Two belt modules are driven by one motor through a connecting shaft. At each end of that shaft a hub joins a module's shaft stub to an elastomer spider.

- Torque: up to 32 N m, reversing, at 600 rpm.
- Stub: plain, 20.01 mm in diameter. Datum: its end. 20 mm of its length are free for the hub.
- Spider: size 28, 65 mm outside, 30 mm bore, 15 mm thick, eight legs of 22°. The opposite half has four jaws, and their root lies 36 mm beyond the stub's end.
- A half shell, 56 mm outside and 19 mm long, closes over the stub with two M6 screws 34 mm apart, 10 mm from the stub's end.
- The connecting shaft must come out sideways while both modules stay clamped down.
- Room: 80 mm diameter. Make 800 a year.

Taking the shaft out sideways rules out a closed bore over the stub. So half of the hub is milled away over its first 21 mm. The stub lies in the remaining half, and the shell closes it. The stub fills 20 mm of this bed, which leaves 1 mm of play between its end and the closed part. A bed of 20 mm would leave none, and a small error in length could then make the hub catch there on its way out.

Two M6 screws at about 9 kN each hold 0.15 × 18,000 N × 20 mm = 54 N m by friction, against 32 N m. The plain stub needs no key.

At the other end stand four jaws of 23°, which leave 22° for each of the eight legs. They are 18 mm high, so 2 mm remain to the opposite root. Between 38 and 66 mm diameter each loaded leg sees 32,000 / 26 / 4 = 308 N on 14 × 15 mm, about 1.5 MPa.

The body is round: 56 mm at the clamp, 66 mm at the jaws, 54 mm long. I turn and bore it from 6061-T6 bar, then mill jaws and clamp bed and anodise it.

The model, in CadQuery:

```python
"""Coupling hub. Z = 0 is the face of its clamp end; the stub's end lies at Z = 20, and the jaws point along +Z."""

import math
import cadquery as cq

LEAD_IN = 0.5  # chamfer on seats, spigots and shaft ends
TIGHT = 0.01
BEARINGS = {  # bore, over the inner ring, outside, width
    "608": (8, 12.5, 22, 7), "6001": (12, 17.1, 28, 8), "6004": (20, 27, 42, 12),
    "3201": (12, 18, 32, 15.9), "3202": (15, 21, 35, 15.9)}
SHAFT = BEARINGS["6004"][0]
HUB = 56
SHELL_LONG = 20
BED_PLAY = 1  # beyond the stub's end, so that the hub comes out sideways
SHELL_BOLT = 17
COUPLING = dict(d=66, neck=26, root=36, jaws=4, jaw=18, eye=38, jaw_angle=23)  # for a size 28 spider


def sectors(count, angle, start, z, height):
    """Evenly spaced sectors that reach past a coupling's rim."""
    reach = COUPLING["d"] / 2 + 1
    half_width = reach * math.tan(math.radians(angle / 2))
    sector = (
        cq.Workplane("XY", origin=(0, 0, z))
        .polyline([(0, 0), (reach, -half_width), (reach, half_width)])
        .close()
        .extrude(height)
    )
    return [sector.rotate((0, 0, 0), (0, 0, 1), start + i * 360 / count) for i in range(count)]


def shell_bed(hub, z0):
    """Half of a hub cut away for a clamp shell, with its two threads."""
    bed = (
        cq.Workplane("XY", origin=(0, 0, z0))
        .box(2 * HUB, HUB, SHELL_LONG + BED_PLAY, centered=(True, False, False))
    )
    threads = (
        cq.Workplane("XZ", origin=(0, 0, z0 + SHELL_LONG / 2))
        .pushPoints([(-SHELL_BOLT, 0), (SHELL_BOLT, 0)])
        .circle(6 / 2)
        .extrude(HUB / 2)
    )
    return hub.cut(bed).cut(threads)


HUB_LONG = COUPLING["root"] + COUPLING["jaw"]
JAW_PITCH = 360 / COUPLING["jaws"]
HUB_R = HUB / 2
RIM_R = COUPLING["d"] / 2
BORE_R = (SHAFT + TIGHT) / 2
EYE_R = COUPLING["eye"] / 2

hub = (
    cq.Workplane("XZ")
    .polyline([
        (HUB_R - LEAD_IN, 0),
        (HUB_R, LEAD_IN),
        (HUB_R, COUPLING["neck"]),
        (RIM_R - LEAD_IN, COUPLING["neck"]),
        (RIM_R, COUPLING["neck"] + LEAD_IN),
        (RIM_R, HUB_LONG - LEAD_IN),
        (RIM_R - LEAD_IN, HUB_LONG),
        (EYE_R, HUB_LONG),
        (EYE_R, COUPLING["root"]),
        (BORE_R, COUPLING["root"]),
        (BORE_R, LEAD_IN),
        (BORE_R + LEAD_IN, 0),
    ])
    .close()
    .revolve(360, (0, 0, 0), (0, 1, 0))
)

for sector in sectors(COUPLING["jaws"], JAW_PITCH - COUPLING["jaw_angle"], JAW_PITCH / 2,
                      COUPLING["root"], COUPLING["jaw"]):
    hub = hub.cut(sector)

result = shell_bed(hub, 0)
```
